Thin laminating film, up to 540 mm wide, comes off its roll at 30 m/min and tends to arrive with creases. Design the first roller that it passes, which should smooth it toward both edges. The film alone turns this roller, clockwise as seen from the near side.

It runs on a fixed axle with two 6804 bearings (20 × 32 × 7 mm). They sit against shoulders 271 mm to the near side and 295 mm to the far side of the film's middle. Between the shoulders the axle is 22 mm thick. Two collars on the axle limit the length; their inner faces are at 282 mm near and 306 mm far.

The film is held back by a 12 N m brake, and its core has 76 mm bore. Both strands of film may pull the same way. The hall is dusty, and we make 120 machines a year, with one such roller each.

Film tension is at most 12 N m / 0.038 m = 316 N, so both strands load the roller with no more than 632 N. A 45 mm aluminium tube with 8 mm wall sags 5 × 632 × 573³ / (384 × 69,000 × 166,600) = 0.13 mm under that, which keeps the film's path straight. It weighs about 1.5 kg; steel would be three times as heavy for the film to spin up.

Tube of this size only needs facing and boring. The 29 mm bore clears the axle by 3.5 mm all round and leaves a 1.5 mm shoulder behind each bearing. The seats are bored 0.02 mm under 32 mm, because the outer rings turn with the roller. The face is 580 mm long, 4 mm clear of each collar.

Two grooves, 1 mm wide and 0.5 mm deep, wind outward from the roller's middle with a 40 mm lead. They are of opposite hand, so their sideways pulls nearly balance. They meet in a ring 2 mm wide and 0.8 mm deep, where each cut can run out. To carry the film outward, the grooves must seem to run from the middle to the ends as the roller turns. So the end with the right-hand groove goes on the near side; the other way round, they would gather the film. How well they smooth each film is to be tested.

CAD program (CadQuery, mm):

```python
"""Spreader roller. A right-hand and a left-hand groove wind outward from its middle, and smooth the film.

z = 0 is the roller's middle, 12 mm to the far side of the film's middle. The right-hand groove is on the +z half.
"""

import math
import cadquery as cq

SIDES = (-1, 1)
SEAT = 0.02
GUIDE_ROLLER_D, GUIDE_ROLLER_FACE = 45, 580
SPREAD_LEAD, SPREAD_GROOVE = 40, (1, 0.5)  # the grooves: lead; width and depth
SPREAD_RUN_OUT = (2, 0.8)  # the ring in which they meet


def make_guide_roller():
    return (
        cq.Workplane("XY")
        .cylinder(GUIDE_ROLLER_FACE, GUIDE_ROLLER_D / 2)
        .edges("%CIRCLE")
        .chamfer(0.5)
        .faces(">Z")
        .workplane(origin=(0, 0, 0))
        .hole(29)
        .faces(">Z")
        .workplane(origin=(0, 0, 0))
        .hole(32 - SEAT, 7)  # seat of a 6804
        .faces("<Z")
        .workplane(origin=(0, 0, 0))
        .hole(32 - SEAT, 7)
    )


r, (width, depth) = GUIDE_ROLLER_D / 2, SPREAD_GROOVE
helix = cq.Wire.makeHelix(SPREAD_LEAD, SPREAD_LEAD, r)
turn = cq.Workplane("XZ").center(r, 0).rect(2 * depth, width).sweep(helix, isFrenet=True)
hands = (turn.mirror("XY"), turn)

run_out = (
    cq.Workplane("XY", origin=(0, 0, -SPREAD_RUN_OUT[0] / 2))
    .circle(r + SPREAD_RUN_OUT[1])
    .circle(r - SPREAD_RUN_OUT[1])
    .extrude(SPREAD_RUN_OUT[0])
)
roller = make_guide_roller().cut(run_out)
for side, groove in zip(SIDES, hands):
    for k in range(math.ceil(GUIDE_ROLLER_FACE / 2 / SPREAD_LEAD)):
        roller = roller.cut(groove.translate((0, 0, side * k * SPREAD_LEAD)))

result = roller
```
